This screw moves one jaw of a lathe chuck and holds it when the key is taken out. It turns in a plain 25.5 mm radial bore that runs from the chuck's 25.4 mm radius central hole to its rim at 127 mm, and may stand out of neither; a fixed fork centred 75 mm from the chuck's axis, 16.92 mm thick with an 18 mm round-bottomed saddle, must stop it from travelling either way. The jaw carries a 60 mm long half nut, 1 inch-5 stub Acme left hand, whose inner end works between 17.5 and 82 mm from the axis. A 12.7 mm hexagon key turns the screw from the rim with up to 200 N m, the jaw then pushes back with about 40 kN, grease is renewed every week or two, and the yearly need is 2,400.

The fork sits within the half nut's travel, so the screw has two threaded lengths with a neck between them. Both lie on one helix, because the half nut has to pass from one to the other.

- **Length:** 99 mm, from 26.5 to 125.5 mm radius, inside both openings.
- **Neck:** 17 mm wide, for 0.08 mm of end play, and 16 mm across with R1 fillets that clear the saddle. At 40 kN, tension and offset bending give up to about 800 MPa.
- **Flat across the neck:** it takes the feather ends off both threads.
- **Socket:** 12.8 mm hexagon, 20 mm deep, with a pilot hole to 24 mm that leaves room for broaching chips. About 3.5 mm of wall is left between its corners and the thread root.
- **Crests:** ground to 25.4 mm, as they are the bearing in the bore.

I turn it from 42CrMo4 bar and harden and temper it to about 45 HRC, which yields near 1,300 MPa and stays tough at the fillets.

The part in CadQuery (millimetres):

```python
"""Operating screw. z = 0 is the socket end, 125.5 mm from the chuck's axis; the screw runs along -z towards that axis."""

from math import cos, radians, tan
import cadquery as cq

SCREW_D, LEAD, FLANK_ANGLE = 25.4, 5.08, 14.5
ROOT_D, ROOT_W = 21.8, 2.1
SCREW_END = 125.5
SCREW_L = 99
COLLAR_D, COLLAR_L = 19.4, 1.5
THREAD_CHAMFER = 1.7
NECK_D, NECK_W, NECK_FILLET = 16, 17, 1
TRIM_W, TRIM_AT = 20, 11  # a flat across the neck takes the feather ends off both threads
SOCKET_AF, SOCKET_MOUTH, SOCKET_ANGLE = 12.8, 17.5, 90  # for a 1/2 inch hexagon key
SOCKET_DEPTH, PILOT_D, PILOT_DEPTH = 20, 13, 24
FORK_AT = 75
NECK_Z = FORK_AT - SCREW_END
TRIM_ANGLE = -360 * NECK_Z / LEAD % 360  # where the thread's groove passes the middle of the neck


def thread_groove(root_r, open_r):
    """One left-hand turn of an Acme groove about z, starting on +x."""
    half = ROOT_W / 2 + abs(open_r - root_r) * tan(radians(FLANK_ANGLE))
    path = cq.Wire.makeHelix(LEAD, LEAD, root_r, lefthand=True)
    return (
        cq.Workplane("XZ")
        .polyline([(root_r, -ROOT_W / 2), (open_r, -half), (open_r, half), (root_r, ROOT_W / 2)])
        .close()
        .sweep(path, isFrenet=True)
    )


groove = thread_groove(ROOT_D / 2, SCREW_D / 2 + 0.5)

# Collar, outer thread, neck with full shoulders, inner thread
neck_profile = (
    cq.Sketch()
    .push([(SCREW_D / 2, NECK_Z)])
    .rect(SCREW_D - NECK_D, NECK_W)
    .reset()
    .vertices()
    .fillet(NECK_FILLET)
)
neck = cq.Workplane("XZ").placeSketch(neck_profile).revolve(360, (0, 0, 0), (0, 1, 0))
screw = (
    cq.Workplane("XZ")
    .polyline([
        (0, 0), (0, -SCREW_L), (COLLAR_D / 2, -SCREW_L), (SCREW_D / 2, THREAD_CHAMFER - SCREW_L),
        (SCREW_D / 2, -COLLAR_L - THREAD_CHAMFER), (COLLAR_D / 2, -COLLAR_L), (COLLAR_D / 2, 0),
    ])
    .close()
    .revolve(360, (0, 0, 0), (0, 1, 0))
    .cut(neck)
)

# Both lengths of thread lie on one helix
for k in range(round(SCREW_L / LEAD) + 2):
    screw = screw.cut(groove.translate((0, 0, -LEAD * k)))

trim = (
    cq.Workplane("XY")
    .box(SCREW_D - 2 * TRIM_AT, SCREW_D, TRIM_W)
    .translate((SCREW_D / 2, 0, NECK_Z))
    .rotate((0, 0, 0), (0, 0, 1), TRIM_ANGLE)
)
screw = screw.cut(trim)

# Key socket
socket = cq.Workplane("XY").polygon(6, SOCKET_AF / cos(radians(30))).extrude(-SOCKET_DEPTH)
result = (
    screw.copyWorkplane(cq.Workplane("XY"))
    .cskHole(PILOT_D, SOCKET_MOUTH, SOCKET_ANGLE, PILOT_DEPTH)
    .cut(socket)
)
```
